An outdoor charger's case is split into a tub and a lid, and this ring keeps water out of the joint.

- Groove in the lid: 4.2 mm wide at its mouth, 4.06 mm at its floor, 4.1 mm deep. Its outer edge runs 2.4 mm inside the case's outline.
- Outline: 230 × 354 mm with 25 mm corners; the sides close in below 210 mm height to 216 mm at the foot, and the lower edge is bowed by 3.5 mm.
- Tub: a flat rim 3 mm wide enters the groove centrally and stops 2.1 mm from its floor. Hard stops at the screws set that gap.
- The lid is a 3 mm plastic plate, held by ten screws up to 142 mm apart. The seal must not bow it.
- IP55, up to 50 °C outdoors; the lid may be reopened for service.
- Quantity: 20,000 a year.

With the gap fixed at 2.1 mm, thickness sets the squeeze. I make the ring 3.1 mm thick, so it loses 1.0 / 3.1 = 32%.

That much squeeze calls for closed-cell EPDM sponge. Solid rubber would push back far harder and lift the thin lid between screws 142 mm apart. EPDM also stands weather.

The ring is 3.6 mm wide where it lies in the groove. That leaves about 0.2 mm a side at the floor, so it drops in without stretching, and it still covers the 3 mm rim with about 0.25 mm to spare on each edge.

It is foamed to shape in a mould. Cut from sheet, a ring this large and narrow would use only about 5% of the material inside its outline. The mould parts at the flat face that lies in the groove, and the sides lean in by 1° to release.

The part in FreeCAD (millimetres):

```python
"""Lid gasket."""

from math import radians, sqrt, tan

import FreeCAD as App
import Part
from FreeCAD import Vector

WIDTH, HEIGHT, CORNER = 230, 354, 25
WAIST, FOOT, SAG = 210, 216, 3.5  # the sides close in below the waist; the lower edge is bowed
GROOVE = 2.1
RIM = 78


def arc(centre, start, end):
    """The shorter arc about centre from start to end."""
    middle = centre + (start + end - centre * 2).normalize() * (start - centre).Length
    return Part.Arc(start, middle, end).toShape()


def outline(z, inset=0):
    """The case seen from the front, moved in by inset."""
    half, foot, top, low = WIDTH / 2 - inset, FOOT / 2 - inset, HEIGHT - inset, inset
    r = CORNER - inset

    # radii and right-hand centres of the side arc, upright at the waist, and of the lower edge
    dx, dy = half - foot, WAIST - low - SAG
    side = (dx**2 + dy**2) / (2 * dx)
    bow = (foot**2 + SAG**2) / (2 * SAG)
    side_centre = Vector(half - side, WAIST, z)
    bow_centre = Vector(0, low + bow, z)

    # the lower corner's arc touches both of them from within
    between = bow_centre - side_centre
    dist = between.Length
    along = ((side - r) ** 2 - (bow - r) ** 2 + dist**2) / (2 * dist)
    across = sqrt((side - r) ** 2 - along**2)
    u = between * (1 / dist)
    corner = side_centre + u * along + Vector(u.y, -u.x, 0) * across

    # right-hand points from the top down, and their mirror images
    right = [
        Vector(half - r, top, z),
        Vector(half, top - r, z),
        Vector(half, WAIST, z),
        side_centre + (corner - side_centre) * (side / (side - r)),
        bow_centre + (corner - bow_centre) * (bow / (bow - r)),
    ]
    centres = [Vector(half - r, top - r, z), side_centre, corner]
    left = [Vector(-p.x, p.y, z) for p in right]
    left_centres = [Vector(-p.x, p.y, z) for p in centres]

    return Part.Wire([
        Part.makeLine(right[2], right[1]),
        arc(centres[0], right[1], right[0]),
        Part.makeLine(right[0], left[0]),
        arc(left_centres[0], left[0], left[1]),
        Part.makeLine(left[1], left[2]),
        arc(left_centres[1], left[2], left[3]),
        arc(left_centres[2], left[3], left[4]),
        arc(bow_centre, left[4], right[4]),
        arc(centres[2], right[4], right[3]),
        arc(centres[1], right[3], right[2]),
    ])


def slab(z0, z1, inset, draft):
    """The outline drawn from z0 to z1, narrowing by the draft."""
    return Part.makeLoft([outline(z, inset + abs(z - z0) * tan(radians(draft))) for z in (z0, z1)], True, True)


outer = 2.7
inner = 6.3
z0 = RIM + GROOVE
z1 = RIM + GROOVE - 3.1

result = slab(z0, z1, outer, 1).cut(slab(z0, z1, inner, -1))
Part.show(result)
```
